- A robot's wrist swings ±120° at up to 412°/s about a fixed hollow steel trunnion. The motor wires for the last axis pass through it and rub as the wrist moves. This piece keeps them off the steel.
- Trunnion: bore 18 mm, 22 mm long, with a 1.5 mm chamfer at each mouth.
- Outer end: a flat flange. Screw heads on it begin 21 mm from the axis.
- Wires: a loose bundle 5.6 mm across with thin insulation. It turns sharply just past both ends. Its crimped contacts are threaded through first, so leave at least 14 mm clear.
- It must stay put without screws and must not turn with the wires.
- Dry, lightly greased.
- 1,000 a year.

Thin insulation moving over a bore needs a smooth, slippery surface with no edge at either end. Acetal offers that and cuts cleanly, and at 1,000 a year it can be turned from rod without a mould.

The sleeve is 18.08 mm outside, so it presses into the 18 mm bore with 0.08 mm of interference and neither slides nor turns. A short taper at its tip starts it. The bore is 15 mm, which leaves a wall of 1.5 mm and ample room for the contacts.

A flange 24 mm across and 2 mm thick stops it on the trunnion's face. It covers the chamfered mouth, 21 mm wide, and stays well inside the screw heads. The other end stands 1 mm out of the steel, so wires that turn there bear on plastic and not on the steel's edge. Both mouths widen, to 19 mm outside and 16.8 mm inside, because that is where the wires bend. Flares in two straight steps to those widths would leave corners for the insulation to rub on, at best three turns of 30° between bore and end face. So each mouth is one smooth quarter round, of 2 mm radius outside and 0.9 mm inside.

The part in CadQuery (millimetres):

```python
"""Trunnion liner. Keeps the J6 lead off the trunnion's steel."""

import cadquery as cq

FORK_OUT = 51
WRIST_BOSS = 39.5

BEARING_W = 7
TRUNNION_FLANGE_T = 3
TRUNNION_BORE = 18
TRUNNION_SHOULDER = FORK_OUT - WRIST_BOSS + 0.5
TRUNNION_END = -TRUNNION_SHOULDER - BEARING_W
LINER_BORE, LINER_FLANGE_D, LINER_FLANGE_T, LINER_END = 15, 24, 2, TRUNNION_END - TRUNNION_FLANGE_T - 1
LINER_OUTSIDE = [(TRUNNION_BORE / 2 - 0.3, LINER_END), (TRUNNION_BORE / 2 + 0.04, LINER_END + 0.6), (TRUNNION_BORE / 2 + 0.04, 0), (LINER_FLANGE_D / 2, 0)]
LINER_INNER_ROUND, LINER_OUTER_ROUND = 0.9, 2  # the wires bend over both mouths

liner = (
    cq.Workplane("XZ")
    .polyline([*LINER_OUTSIDE, (LINER_FLANGE_D / 2, LINER_FLANGE_T), (LINER_BORE / 2, LINER_FLANGE_T), (LINER_BORE / 2, LINER_END)])
    .close()
    .revolve(360, (0, 0, 0), (0, 1, 0))
)
for end, r in (("<Z", LINER_INNER_ROUND), (">Z", LINER_OUTER_ROUND)):
    liner = liner.faces(end).edges(cq.selectors.RadiusNthSelector(0)).fillet(r)

result = liner
```
